An underwater inspection vehicle of 33 kg stands on two skids. This part is the starboard skid, and also guards the bow and the starboard side. Twelve are needed a year.

Datum: centre plane x = 0 (starboard negative), y aft, floor z = 0. The neighbours are welded aluminium tubes of 22 × 1.5 mm, and a 3 mm ballast tray that is welded on top of the skid at z = 22, from y = 209 to 311.

- Skid axis at x = -150, z = 11. Legs stand on it at y = 55 and 422, a post at y = 525. Cross tubes meet it from inboard at y = 30 and 495.
- It also joins the rear leg's sloping part at (-93, 422, 159).
- A guard post stands on it at (-312, 200, 222). It ends against a guard tube at (-312, 525, 222), which is upright there but bent to 112 mm radius, curving inboard above and below.
- The hull's dome reaches y = -90; walls must be met at least 50 mm ahead of it.
- Stay outside 90 mm radius round the propeller at x = -205, z = 222, y = 490.
- Collision: 170 N aft on the bow.
- Sea water; the welded frame must breathe during welding.

Skid, bow guard and side rail can be one line, so I bend them from a single 22 × 1.5 mm tube, about 1.85 m long. That leaves no weld at the bow, where the knocks come. 6063 welds well, and bends well in temper T4. Don't bend it in T6: the outside of the 55 mm bends stretches by about 20%, and would be likely to crack. Once it is bent, age it to T6, before welding.

The bow is a half circle of 110 mm radius, leaning 20° outboard. It reaches y = -153, 63 mm ahead of the dome. The other bends have 55 mm radius. At the stern the tube curls up and forward to the rear leg, which braces the skid's tail.

Collision: 170 N at mid-loop, 103 mm above the skid and 38 mm outboard, so 110 mm from its axis, gives 18.7 N m if the skid takes it all. With the vent hole under the front leg that is about 53 MPa; welded 6063 yields near 65.

The side run passes the propeller's axis at 96 mm, measured to the tube's skin. Both ends are notched to fit the tubes they meet. Six 5 mm holes under the joints connect the hollows, so hot air can escape during welding.

The part in CadQuery (millimetres):

```python
"""Starboard rail."""

import math
import cadquery as cq

HULL_Z = 237
HULL_D = 190
HULL_R = HULL_D / 2
TUBE, TUBE_WALL = 22, 1.5
NOTCH_LAND = 5  # a notched tube stops this short of the axis that it meets
SKID_X, SKID_Z = 150, TUBE / 2
BOW_Y, BOW_R, BOW_LEAN = -142, 110, 20
JOG_FROM, JOG_TO, BEND_R = 25, 109, 55
RAIL_X, RAIL_Z, CURL_Y = 312, 222, 601
LEG_Y, LEG_SLOPE, LEG_LANDING = (55, 422), 40, 20
CROSS_Y = (30, 495)
LIFT_Y = 200
STERN_GUARD_Y = 525
LINER = 2
SADDLE_T = 4
SADDLE_R = HULL_R + LINER
VENT_D = 5


def polar(r, angle):
    return r * math.cos(math.radians(angle)), r * math.sin(math.radians(angle))


def bends(corners, radii):
    """The bends of a tube through these corners: start, heading, side, degrees, radius. Two that follow without a straight are one."""
    points, found = [cq.Vector(corner) for corner in corners], []
    for a, b, c, radius in zip(points, points[1:], points[2:], radii):
        ahead, onward = (b - a).normalized(), (c - b).normalized()
        angle = math.degrees(ahead.getAngle(onward))
        start = b - ahead * (radius * math.tan(math.radians(angle / 2)))
        if found and (on_bend(found[-1], 1) - start).Length < 1e-3:
            found[-1] = (*found[-1][:3], found[-1][3] + angle, radius)
        else:
            found.append((start, ahead, (onward - ahead * ahead.dot(onward)).normalized(), angle, radius))
    return found


def on_bend(bend, share):
    start, ahead, side, angle, radius = bend
    across, along = polar(radius, angle * share)
    return start + ahead * along + side * (radius - across)


def frame_tube(corners, radii):
    """Sweeps the frame's tube through the corners."""
    first, last = cq.Vector(corners[0]), cq.Vector(corners[-1])
    point, edges = first, []
    for bend in bends(corners, radii):
        edges += [cq.Edge.makeLine(point, bend[0]), cq.Edge.makeThreePointArc(*(on_bend(bend, share) for share in (0, 0.5, 1)))]
        point = on_bend(bend, 1)
    path = cq.Wire.assembleEdges([*edges, cq.Edge.makeLine(point, last)])
    wall = cq.Plane(origin=first, normal=cq.Vector(corners[1]) - first)
    return cq.Workplane(wall).circle(TUBE / 2).circle(TUBE / 2 - TUBE_WALL).sweep(path)


def notch(point, axis, curved=False):
    """Where a tube meets another, whose axis passes through the point."""
    return (
        cq.Workplane(cq.Plane(origin=point, normal=axis))
        .circle((TUBE + 0.5 * curved) / 2)
        .extrude(TUBE / 2 + 5, both=True)
    )


def leg_point(r, y=0):
    """A point of a leg's sloping part, r from the hull's axis."""
    across, down = polar(r, LEG_SLOPE)
    return cq.Vector(across, y, HULL_Z - down)


def rail_path():
    """From the rear leg round the stern curl, along the skid, round the bow loop and back to the stern guard."""
    landing = leg_point(SADDLE_R + SADDLE_T + LEG_LANDING, LEG_Y[1])
    curl = cq.Vector(SKID_X, CURL_Y, landing.z)
    rise, lean = polar(2 * BOW_R, BOW_LEAN)
    top_x, top_z = SKID_X + lean, SKID_Z + rise
    corners = [landing + (curl - landing).normalized() * NOTCH_LAND, curl, (SKID_X, CURL_Y, SKID_Z), (SKID_X, BOW_Y, SKID_Z),
               (top_x, BOW_Y, top_z), (top_x, JOG_FROM, top_z), (RAIL_X, JOG_TO, RAIL_Z), (RAIL_X, STERN_GUARD_Y - NOTCH_LAND, RAIL_Z)]
    return corners, [BEND_R, BEND_R, BOW_R, BOW_R, BEND_R, BEND_R]


def make_port_rail():
    landing = leg_point(SADDLE_R + SADDLE_T + LEG_LANDING, LEG_Y[1])

    # Where another tube's end meets this tube's side, a hole joins the hollows, so that the frame breathes while it is welded.
    skid_vents = (
        cq.Workplane("XY", origin=(SKID_X, 0, SKID_Z))
        .pushPoints([(0, y) for y in (*LEG_Y, STERN_GUARD_Y)])
        .circle(VENT_D / 2)
        .extrude(TUBE)
    )
    cross_vents = (
        cq.Workplane("YZ", origin=(SKID_X, 0, SKID_Z))
        .pushPoints([(y, 0) for y in CROSS_Y])
        .circle(VENT_D / 2)
        .extrude(-TUBE)
    )
    lift_vent = cq.Workplane("XY", origin=(RAIL_X, LIFT_Y, RAIL_Z)).circle(VENT_D / 2).extrude(TUBE)

    return (
        frame_tube(*rail_path())
        .cut(notch(landing, leg_point(1) - leg_point(0)))
        .cut(notch((RAIL_X, STERN_GUARD_Y, RAIL_Z), (0, 0, 1), curved=True))
        .cut(skid_vents)
        .cut(cross_vents)
        .cut(lift_vent)
    )


result = make_port_rail().mirror("YZ")
```
